A robot's drive wheels hang on a rocker that swings about two pins in line. Each pin turns in a bush, and each bush needs a support on the chassis.

Datum: the point on the chassis pad straight below the pin's axis; y forward, mm.
- Pin: 20 across, its axis level, 62 above the pad. Bush: 23 outside, 16.5 long with its 1.5 flange, pushed in from the outer face.
- The rocker arm's inner face is 14.5 outboard of the line of the pad's threads and must not rub.
- Chassis pad: 27 wide, M8 threads at y −28.5 and 52.5, 6 mm dowels at y −41 and 65, all on one line 2 outboard of its middle.
- The electronics tray rests 90 above the pad, held by an M6 at y 23, on the line of the pad's threads.
- Both supports of a robot must line up without adjustment and be interchangeable between sides.

Load: 1.1 kN up from the pin, which carries the chassis, twice that over joints; swing 2.1° each way. Make 600 a year.

Alignment of the two pins decides this part, so the bore and the dowel holes must be accurate to each other. It is milled from a block of 6061-T6.

The body is 25 mm thick. That leaves 2 mm to the rocker arm, enough for the bush's 1.5 mm flange, and holds the rest of the bush. At 2.2 kN the 15 mm of bush in the body bear 2200 / (20 × 15) = 7.3 MPa. The pin pulls the support up against its screws. The rear one takes 2200 × 52.5 / 81 = 1430 N, 12.5 mm from the web, and bends the foot, 25 × 10 mm in section, with 1430 × 12.5 / 417 = 43 MPa, against a yield strength of about 275. So strength is no problem; the thickness serves to keep the bore square.

One dowel sits in a round reamed hole and the other in a slot 8 mm long. The slot sets the direction but lets the spacing vary. The bore has a lead-in at both faces, so the same part serves left and right.

A 122 mm foot, 10 mm thick, spreads the screws and dowels. The 56 mm wide web above it reaches up to the tray, which saves a separate post. The tray's thread stands 23 mm ahead of the bore.

CAD program (CadQuery, mm):

```python
"""Pivot seat. Stands on two dowels and takes its bush from either side; its top carries the tray.

x runs forward, y up and z across the robot. The origin is level with the pin's axis and 12 ahead of it; the chassis pad is at y = -62.
"""

import math
import cadquery as cq

PAD_Z = 34
PIVOT_Y = 95
PIVOT_Z = 96
SEAT_Y = 107
SEAT_WEB = 28
SEAT_POST = 11
SEAT_THREAD = 9
SEAT_SCREW, SEAT_DOWEL, SEAT_FOOT = 40.5, 53, 61
LEAD_IN = 0.5
CHEEK_T = 25
FOOT_T = 10
SHAFT_BUSH_D = 23
DOWEL_SLIP = 6.03
DOWEL_SLOT = 8
TRAY_Z = 124
CLEAR = {3: 3.4, 4: 4.5, 5: 5.5, 6: 6.6, 8: 9}
PITCH = {3: 0.5, 4: 0.7, 5: 0.8, 6: 1, 8: 1.25}
SIDES = (1, -1)


def both_sides(half):
    """A symmetric list of corners from its right half."""
    return half + [(-x, y) for x, y in reversed(half)]


def drill_depth(d, thread):
    return thread + 3 * PITCH[d]


def tapped(d, thread, origin):
    """A blind tapped hole from the origin along -y, with its core hole."""
    core, depth = (d - PITCH[d]) / 2, drill_depth(d, thread)
    return (
        cq.Workplane("XY", origin=origin)
        .polyline([(0, 0), (d / 2, 0), (d / 2, -thread), (core, -thread), (core, -depth), (0, -depth - core * math.tan(math.radians(20)))])
        .close()
        .revolve(360, (0, 0), (0, 1))
    )


SEAT_BASE, SEAT_TOP, SEAT_BORE = PAD_Z - PIVOT_Z, TRAY_Z - PIVOT_Z, PIVOT_Y - SEAT_Y
FOOT_TOP = SEAT_BASE + FOOT_T

# Seat with its bush bore, led in from either side
part = (
    cq.Workplane("XY")
    .polyline(both_sides([(SEAT_FOOT, SEAT_BASE), (SEAT_FOOT, FOOT_TOP), (SEAT_WEB, FOOT_TOP), (SEAT_WEB, SEAT_TOP)]))
    .close()
    .moveTo(SEAT_BORE, 0)
    .circle(SHAFT_BUSH_D / 2)
    .extrude(CHEEK_T)
    .edges("%CIRCLE")
    .chamfer(LEAD_IN)
)

# Web corners: at the foot, then at the top
part = (
    part.edges(cq.selectors.BoxSelector((-SEAT_WEB - 1, FOOT_TOP - 1, 0), (SEAT_WEB + 1, FOOT_TOP + 1, CHEEK_T)))
    .fillet(5.5)
    .edges("|Z and >Y")
    .fillet(3)
)

# Screws, dowel hole and dowel slot, from the chassis pad
part = (
    part.copyWorkplane(cq.Workplane("XZ", origin=(0, SEAT_BASE, CHEEK_T / 2)))
    .pushPoints([(s * SEAT_SCREW, 0) for s in SIDES])
    .hole(CLEAR[8])
    .pushPoints([(-SEAT_DOWEL, 0)])
    .cskHole(DOWEL_SLIP, DOWEL_SLIP + 2 * LEAD_IN, 90)
    .pushPoints([(SEAT_DOWEL, 0)])
    .slot2D(DOWEL_SLOT, DOWEL_SLIP)
    .cutBlind(-FOOT_T)
)

# Tray post thread
result = part.cut(tapped(6, SEAT_THREAD, (SEAT_POST, SEAT_TOP, CHEEK_T / 2)))
```
